Twelve push keys pass through a controller's front. This part keeps water and dust from getting in round them. It lies against the front's flat back. Positions are x, y from the front's centre.

- Key stems, 5.9 diameter, moving 0.3: (61, 45) (41, 25) (61, 25) (81, 25) (41, 5) (61, 5) (90, -24) (90, -44) (-69, -34) (-29, -34) (5, -34) (34, -34). Each key lies in an 18.8 recess.
- Light pipes, 3 diameter: (-87, -13.5) (-69, -22) (-49, -31) (-29, -22) (-11, -13.5) (-96, 35) (-96, 28) (56, -21.5) (56, -34) (56, -46.5).
- Bosses, 6 diameter with a 0.5 root fillet: (-49, -46) (20, -17) (72, -34) (80, 4) (41, 45) (81, 45).
- A display fills x -63.5 to 15.5, y -2 to 44.
- It must not noticeably stiffen a 2.5 N key.
- 2,000 a year.

One sheet can seal all twelve keys if it grips each stem and gives with it. I cut it from plain 0.5 mm EPDM on a steel-rule die, so there is no rubber mould to pay for.

The stem holes are 5.6 mm on stems of 5.9, so the rubber stays stretched round each one. Between stem and recess edge there is a free ring about 6.4 mm wide. A stroke of 0.3 mm over that width hardly stretches it, so the key stays light.

The holes for the light pipes are 3 mm, like the pipes. Those for the bosses are 8 mm, which clears the root fillets; otherwise the sheet would ride up on them and not lie flat.

The outline is 208 x 117 with a bay cut out round the display. Its corners are rounded 4 mm. The sheet is glued to the front's back, and the glue must stay off the rings round the stems.

The part in FreeCAD (millimetres):

```python
"""Key membrane. Stuck behind the bezel, it grips each key's stem and gives with it, and so keeps water and dust out"""

import FreeCAD as App
import Part
from FreeCAD import Vector

ROOT = 0.5
KEY_STEM = 6
MEMBRANE, MEMBRANE_EDGE = 0.5, [(-104, -58), (104, -58), (104, 59), (27, 59), (27, -8), (-83, -8), (-83, 44), (-104, 44)]
KEY_PITCH, CURSOR, KEY_ROW, MODE_KEY_X = 20, (61, 25), -34, 90
GREY_KEYS = [(CURSOR[0] + i * KEY_PITCH, CURSOR[1] + j * KEY_PITCH) for i, j in ((0, 1), (-1, 0), (0, 0), (1, 0), (-1, -1), (0, -1))]
GREY_KEYS += [(MODE_KEY_X, KEY_ROW + side * KEY_PITCH / 2) for side in (1, -1)]
MIMIC = (-49, -22)
WHITE_KEYS = [(MIMIC[0] + side * KEY_PITCH, KEY_ROW) for side in (-1, 1)]
RED_KEYS = [(5, KEY_ROW), (34, KEY_ROW)]
KEYS = GREY_KEYS + WHITE_KEYS + RED_KEYS
LAMP, SOURCE_LAMP, LOAD_LAMP_Y = 3, (38, 8.5), -9
STATUS_LAMP_X, STATUS_LAMP_Y, MODE_LAMP_X, MODE_LAMP_PITCH = -96, (35, 28), 56, 12.5
MIMIC_LAMPS = [(-SOURCE_LAMP[0], SOURCE_LAMP[1]), (-KEY_PITCH, 0), (0, LOAD_LAMP_Y), (KEY_PITCH, 0), SOURCE_LAMP]
LAMPS = [(MIMIC[0] + x, MIMIC[1] + y) for x, y in MIMIC_LAMPS] + [(STATUS_LAMP_X, y) for y in STATUS_LAMP_Y]
LAMPS += [(MODE_LAMP_X, KEY_ROW + row * MODE_LAMP_PITCH) for row in (1, 0, -1)]
BOARD_SCREWS = [(-49, -46), (20, -17), (72, -34), (80, 4), (41, 45), (81, 45)]
BEZEL_BOSS = 6


sheet = Part.Face(Part.makePolygon([Vector(x, y, 0) for x, y in MEMBRANE_EDGE + MEMBRANE_EDGE[:1]]))
membrane = sheet.extrude(Vector(0, 0, MEMBRANE))
corners = [e for e in membrane.Edges if abs(e.CenterOfMass.z - MEMBRANE / 2) < 1e-6]
membrane = membrane.makeFillet(4, corners)

holes = []
for diameter, places in ((KEY_STEM - 0.4, KEYS), (LAMP, LAMPS), (BEZEL_BOSS + 4 * ROOT, BOARD_SCREWS)):
    holes += [Part.makeCylinder(diameter / 2, MEMBRANE, Vector(x, y, 0)) for x, y in places]
membrane = membrane.cut(holes)

result = membrane
Part.show(result)
```
